- Protects the cable that climbs from a wheel's axle along the back of its leg. 480 a year, for left and right wheels.
- Datum: steering axis, heights from the floor; the leg's back faces −x.
- Leg: 53 mm wide, back at x = −62, top at 217. M4 threads in both its sides at x = −54, heights 112 and 211.
- The cable is 8 mm thick. It leaves the axle at height 100, bends up and reaches x = −82, then rises along the leg.
- It comes out sideways at x = −70, height 198.5, through an edge grommet for a 13 mm notch. On some corners that is the left side, on others the right.
- Bolt heads pass overhead at 218. The axle's clamp below ends at 80.
- Stones, spray, and knocks from kerbs.

A channel of 1.5 mm DC01 fits over the leg from behind. It is 53 mm wide inside, so its flanges lie flat on the leg and overlap it by 15 mm, where four side screws hold them. The sheet takes a knock without cracking and needs only two bends.

The cable's bend at the axle sets the depth. The inner face is at x = −82.5, half a millimetre behind the cable. The cover runs from 80 to 217, so it hides the clamp's end as well and stays 1 mm below the bolt heads.

The notch for the grommet is open toward the leg: the grommet slides in, and the leg shuts it in place. I cut the notch in both flanges. One cover then serves every corner, at the price of one notch left open.

The back ends 5 mm above the flanges at the foot, and has six slanted slots at axle height.

The part in FreeCAD (millimetres):

```python
"""Leg cover."""

import math
import FreeCAD as App
import Part
from FreeCAD import Vector

SKIN = 1.5  # the sheet's thickness; it is folded at an inside radius of the same size
LEG_W = 53
LEG_TOP = 217
CLAMP_Z = 80
COVER_EDGE, COVER_BACK, COVER_WEB_Z, COVER_SCREW_X, COVER_SCREW_Z = -47, -84, 85, -54, (112, 211)
COVER_NOTCH_Z = 198.5
COVER_NOTCH_H = 13
COVER_NOTCH_X = -77
VENT_Z, VENT_D, VENT_W, VENT_PITCH, VENT_ANGLE, VENTS = 107, 38, 3, 6.2, 50, 6
CLEAR = {3: 3.4, 4: 4.5, 5: 5.5, 6: 6.6}  # ISO 273 clearance holes

X, Y, Z = Vector(1, 0, 0), Vector(0, 1, 0), Vector(0, 0, 1)


def rounded(box, x, axis, radius):
    """The box with its edges at x that run along axis rounded."""
    edges = [e for e in box.Edges
             if abs(e.CenterOfMass.x - x) < 0.01 and abs(e.tangentAt(e.FirstParameter).dot(axis)) > 0.99]
    return box.makeFillet(radius, edges)


def slot(length, width, offset):
    """A vent through the back, offset from the middle of the vents, before they are turned."""
    a, r = (length - width) / 2, width / 2

    def at(y, z):
        return Vector(COVER_BACK, y, VENT_Z + offset + z)

    wire = Part.Wire([
        Part.LineSegment(at(-a, -r), at(a, -r)).toShape(),
        Part.Arc(at(a, -r), at(a + r, 0), at(a, r)).toShape(),
        Part.LineSegment(at(a, r), at(-a, r)).toShape(),
        Part.Arc(at(-a, r), at(-a - r, 0), at(-a, -r)).toShape(),
    ])
    return Part.Face(wire).extrude(X * SKIN)


half = LEG_W / 2 + SKIN
depth = COVER_EDGE - COVER_BACK
height = LEG_TOP - CLAMP_Z

outside = Part.makeBox(depth, 2 * half, height, Vector(COVER_BACK, -half, CLAMP_Z))
inside = Part.makeBox(depth, LEG_W, height, Vector(COVER_BACK + SKIN, -LEG_W / 2, CLAMP_Z))
cover = rounded(outside, COVER_BACK, Z, 2 * SKIN).cut(rounded(inside, COVER_BACK + SKIN, Z, SKIN))

web = Part.Face(Part.makePolygon([
    Vector(COVER_BACK, -half, CLAMP_Z),
    Vector(COVER_BACK + 9, -half, CLAMP_Z),
    Vector(COVER_BACK + 4, -half, COVER_WEB_Z),
    Vector(COVER_BACK, -half, COVER_WEB_Z),
    Vector(COVER_BACK, -half, CLAMP_Z),
])).extrude(Y * (2 * half))
notch = Part.makeBox(40, 2 * half, COVER_NOTCH_H, Vector(COVER_NOTCH_X, -half, COVER_NOTCH_Z - COVER_NOTCH_H / 2))
cuts = [web, rounded(notch, COVER_NOTCH_X, Y, 4)]
for z in COVER_SCREW_Z:
    cuts.append(Part.makeCylinder(CLEAR[4] / 2, 2 * half, Vector(COVER_SCREW_X, -half, z), Y))

for k in range(VENTS):
    offset = (k - (VENTS - 1) / 2) * VENT_PITCH
    vent = slot(2 * math.sqrt((VENT_D / 2) ** 2 - offset ** 2), VENT_W, offset)
    vent.rotate(Vector(COVER_BACK, 0, VENT_Z), X, -VENT_ANGLE)
    cuts.append(vent)

result = cover.cut(cuts).removeSplitter()
Part.show(result)
```
